A pool robot needs 60,000 tracks a year that grip wet tile and liner on floors and walls. Each runs round two wheels with fixed centres 263.4 mm apart and no tensioner: radius 42 mm with 12 pockets in front, 27.5 mm with 8 pockets behind. The pockets are 4.3 mm deep and 6.8 mm wide halfway down. From the track's inner edge, the drive wheel's gear takes the first 10 mm and a guide stands at 21.4 to 23.6 mm; the track may be 41 mm wide. A skirt passes 12 mm outside the wheels. The drive pulls with 121 N at stall. Chlorine, sun and sand.

With fixed centres the track must supply its own tension, so it has to be elastic and without a joint. I mould it endless in TPU, which grips when wet and resists abrasion; the inner teeth strip off the core.

The band is 3 mm thick. At stall, 121 / (41 x 3) gives about 1 MPa. Each end is moulded 1.5 mm short of its wheel, so fitting stretches the loop by 6 mm, or 0.8 %. In a TPU of 90 Shore A, with a modulus of about 40 MPa, that gives 0.008 x 40 x 123 = 39 N in each run and keeps both taut up to a pull of about 80 N. At the 121 N of stall one run hangs slack, and only the depth of the teeth keeps them from jumping; a first track must show whether they hold. Nothing takes up wear later.

At the middle of the band both wheels have a pitch of 22.8 mm, and 33 teeth fit the loop: 22.7 mm as moulded, 22.9 mm stretched. Over six teeth on the front wheel the error at rest stays within the pockets' clearance of at least 0.6 mm a side. In reverse at stall it does not: the band then goes round the front wheel with up to 121 N, which stretches it by 121 / (40 x 123) = 2.5 %, to a pitch of 23.3 mm, and over six teeth it is 5 x 0.5 = 2.5 mm too long. The teeth press on the sides of their pockets and may climb, so the first track must be stalled in reverse too. If they climb, the track needs a harder TPU, which stretches less but grips less.

The teeth are 4 mm high and 6 mm wide at the root, in rows at 11 to 21 mm and 24 to 35 mm, clear of the gear and astride the guide. Outside, 33 cross ribs, 3 mm high, stand over the teeth, so the band between them stays free to bend.

CAD program (CadQuery, mm):

```python
"""Track."""

import math
import cadquery as cq

WHEELBASE = 263
TRACK_W = 41
FRONT_R, REAR_R, BAND, TREAD = 42, 27.5, 3, 3  # at the middle of the band both wheels have the pitch of the track
SPAN = math.hypot(WHEELBASE, FRONT_R - REAR_R)  # along the line of the axles, which falls to the rear by 3.2 degrees
TRACK_RIBS = 33
TRACK_STRETCH = 1.5  # each end of the loop is moulded so much short of its wheel
LUG_H, LUG_W = 4, 6  # teeth inside the track
LUG_ROWS = ((11, 21), (24, 35))


def cos(degrees):
    return math.cos(math.radians(degrees))


def sin(degrees):
    return math.sin(math.radians(degrees))


def two_rounds(big, small, reach, start=0):
    """A belt's outline round two circles on x, at start and at reach."""
    angle = math.degrees(math.acos((big - small) / (reach - start)))
    a, b = ((start + big * cos(angle), s * big * sin(angle)) for s in (1, -1))
    c, d = ((reach + small * cos(angle), s * small * sin(angle)) for s in (1, -1))
    return (
        cq.Workplane("XY")
        .moveTo(*a)
        .threePointArc((start - big, 0), b)
        .lineTo(*d)
        .threePointArc((reach + small, 0), c)
        .close()
    )


def loop_plan(grow, short=0):
    """The inner face of the track, grown outward, with each end drawn in by short; the origin is on the front axle."""
    return two_rounds(FRONT_R + grow, REAR_R + grow, SPAN - short, short)


def track_stations():
    """A place for each rib on the inner face of the loop, x along the track and y outward; they are evenly spaced along the middle of the band."""
    big, small, span = FRONT_R + BAND / 2, REAR_R + BAND / 2, SPAN - 2 * TRACK_STRETCH
    lean = math.degrees(math.asin((big - small) / span))
    front, straight, rear = math.radians(90 + lean) * big, span * cos(lean), math.radians(90 - lean) * small
    pitch, places = 2 * (front + straight + rear) / TRACK_RIBS, []
    for way in ((k + 0.5) * pitch for k in range(math.ceil(TRACK_RIBS / 2))):
        turn = 90 - math.degrees(min(way, front) / big + max(way - front - straight, 0) / small)
        if way > front + straight:
            centre, run, r = TRACK_STRETCH + span, 0, REAR_R
        else:
            centre, run, r = TRACK_STRETCH, max(way - front, 0), FRONT_R
        for angle, x in ((turn, run), (180 - turn, -run)):
            places.append(cq.Location((centre, 0, 0), (0, 0, 1), angle) * cq.Location((x, r, 0)))
    return places[:TRACK_RIBS]


def make_track():
    tread = (
        cq.Workplane("XY")
        .polyline([(-5.5, BAND - 1), (5.5, BAND - 1), (4, BAND + TREAD), (-4, BAND + TREAD)])
        .close()
        .extrude(TRACK_W)
        .faces(">Y")
        .edges("|X")
        .chamfer(2)
    )
    tooth = [(-LUG_W / 2, 1), (-LUG_W / 2, 0), (1 - LUG_W / 2, -LUG_H), (LUG_W / 2 - 1, -LUG_H), (LUG_W / 2, 0), (LUG_W / 2, 1)]
    lugs = [cq.Workplane("XY").workplane(offset=z0).polyline(tooth).close().extrude(z1 - z0) for z0, z1 in LUG_ROWS]
    band = loop_plan(BAND, short=TRACK_STRETCH).extrude(TRACK_W).cut(loop_plan(0, short=TRACK_STRETCH).extrude(TRACK_W))
    ribs = [feature.val().moved(place) for place in track_stations() for feature in (tread, *lugs)]
    return band.union(cq.Workplane("XY").newObject(ribs))


result = make_track()
```
